Could you draw the plate that closes the side of a chain guard's rear half? There are two per machine, one left and one right, so 80 a year.

The guard is a folded shell 136 mm wide, standing on a flat plate. Seen from the side, its outer face starts over the drive shaft at 480.3 mm high, runs level for 81 mm to the rear, slopes down to 235.8 mm high at 282.3 mm behind the shaft, and drops to the plate. Its bends have an outer radius of 5.3 mm.

The shaft's axis is 237 mm above the plate and passes through both sides. It is 70 mm thick on one side and 60 mm on the other. The front half of the guard begins at the vertical plane through the shaft, and either half must come off with the shaft in place. Outside the shell the nearest neighbour is the gearbox's foot, 4 mm away and 20 mm high. Only knocks load it.

Both halves have to come off past a fixed shaft, so this plate ends on the shaft's centreline and has a half-round cut there instead of a hole. The cut's radius is 38 mm. That is 3 mm clear of the 70 mm shaft and 8 mm clear of the 60 mm one, so the same plate serves left and right.

The rest of the outline follows the shell's outer face, with its two upper corners rounded to 5.3 mm like the bends. The plate covers the shell's cut edge and is welded along it from outside.

It is a flat laser blank of S235, 2.28 mm thick, with no folding. At that thickness it passes the gearbox's foot with 1.7 mm to spare.

The model, in CadQuery:

```python
"""Guard back side, drawn flat: x runs to the rear, y up from the plate that the guard stands on. The shaft's axis is at x = -240, y = 237."""

import math
import cadquery as cq

Z = cq.Vector(0, 0, 1)
T2 = 2.28
HOIST_Y = -240
HOIST_RISE = 237
HOIST_COLLAR = 70
GUARD = [(-400, 0), (-365, 0), (-365, 478), (HOIST_Y, 478), (-160, 478), (40, 235), (40, 0), (75, 0)]  # inner face of both halves: x, height on the plate


def beside(points, distance):
    """The open polyline that runs at a distance to the left of another."""
    points = [cq.Vector(*p) for p in points]
    normals = [Z.cross((b - a).normalized()) for a, b in zip(points, points[1:])]
    return [(p + (a + b) * (distance / (1 + a.dot(b)))).toTuple()[:2] for p, a, b in zip(points, normals[:1] + normals, normals + normals[-1:])]


def bend_radius(thickness):
    return math.ceil(1.2 * thickness)


GUARD_SECTION = beside(GUARD, T2)
corners = GUARD_SECTION[6:2:-1]

side = (
    cq.Workplane("XY")
    .polyline([(HOIST_Y, 0), (corners[0][0], 0), *corners[1:]])
    .close()
    .extrude(T2)
    .edges("|Z and (not (<X or <Y))")
    .fillet(bend_radius(T2) + T2)
    .cut(cq.Workplane("XY").moveTo(HOIST_Y, HOIST_RISE).circle(HOIST_COLLAR / 2 + 3).extrude(T2))
)

result = side
```
